This tank feeds a survey boat's generator and must give at least 7.5 litres of petrol, unpressurised, without an opening below the fuel. Coordinates in mm: x forward from the middle of the bridge, y to port from the craft's centreline, z up from the bridge's underside. It rests on a carrier at z 24, between cheeks at x −189 and 229. It enters from the front through an opening from y 274 to 548 and z 20 to 166, whose upper port corner is cut off from y 380, z 166 to y 548, z 95. A filler neck 42 across comes down at x 14, y 331 to z 133, in a grommet for a 48 hole; a pick-up sits at x 156, y 365, in a grommet for a 30 hole. The boat rolls and pitches; 30 a year.

The opening decides the section. The tank is 245 mm wide and 122 mm high, and its port shoulder slopes to follow the cut corner. The flat strip left on top, 97 mm wide between its rounded edges, holds both holes, so both grommets lie above the fuel when the boat is level.

HDPE resists petrol and knocks but grows about 3% in it, some 12 mm on this length. The body is therefore 406 mm long, which leaves 6 mm at each cheek.

Rotomoulding suits a closed hollow body at 30 a year: the mould is cheap and there is no seam to weld. It asks for an even wall, here 4 mm, and round edges, here 12 to 14 mm, which the powder can coat evenly. The two holes are routed afterwards, to give the grommets a clean edge.

It holds 9.3 litres to the brim. The air space above the neck's mouth and the 4 mm under the pick-up take about 0.4 litres each, which leaves about 8.5 to use.

The model, in CadQuery:

```python
"""Fuel tank."""

import cadquery as cq

SHEET = 2
FILLER_AT = (14, 331)
TANK_X, TANK_Y, TANK_LENGTH, TANK_TOP, TANK_SHOULDER, TANK_R, TANK_WALL = 20, (290, 535), 406, 146, (404, 90), 12, 4
TANK_MOUTH = 48
PICKUP_AT = (156, 365)
PICKUP_HOLE = 30
DRAWER_Z = 22
TANK_Z = DRAWER_Z + SHEET


def tank_outline(inset=0):
    outline = (
        cq.Workplane("YZ", origin=(TANK_X - TANK_LENGTH / 2 + inset, 0, 0))
        .polyline([(TANK_Y[0], TANK_Z), (TANK_Y[1], TANK_Z), (TANK_Y[1], TANK_SHOULDER[1]), (TANK_SHOULDER[0], TANK_TOP), (TANK_Y[0], TANK_TOP)])
        .close()
    )
    if inset:
        outline = outline.offset2D(-inset, "intersection")
    return outline


def tank_body(wall=0):
    return (
        tank_outline(wall)
        .extrude(TANK_LENGTH - 2 * wall)
        .edges("|X")
        .fillet(TANK_R + 2 - wall)
        .faces("|X")
        .edges()
        .fillet(TANK_R - wall)
    )


TANK_HOLES = [(*FILLER_AT, TANK_MOUTH), (*PICKUP_AT, PICKUP_HOLE)]

tank = tank_body().cut(tank_body(TANK_WALL))
for x, y, d in TANK_HOLES:
    tank = tank.cut(cq.Workplane("XY", origin=(x, y, TANK_TOP)).circle(d / 2).extrude(-2 * TANK_WALL))

result = tank
```
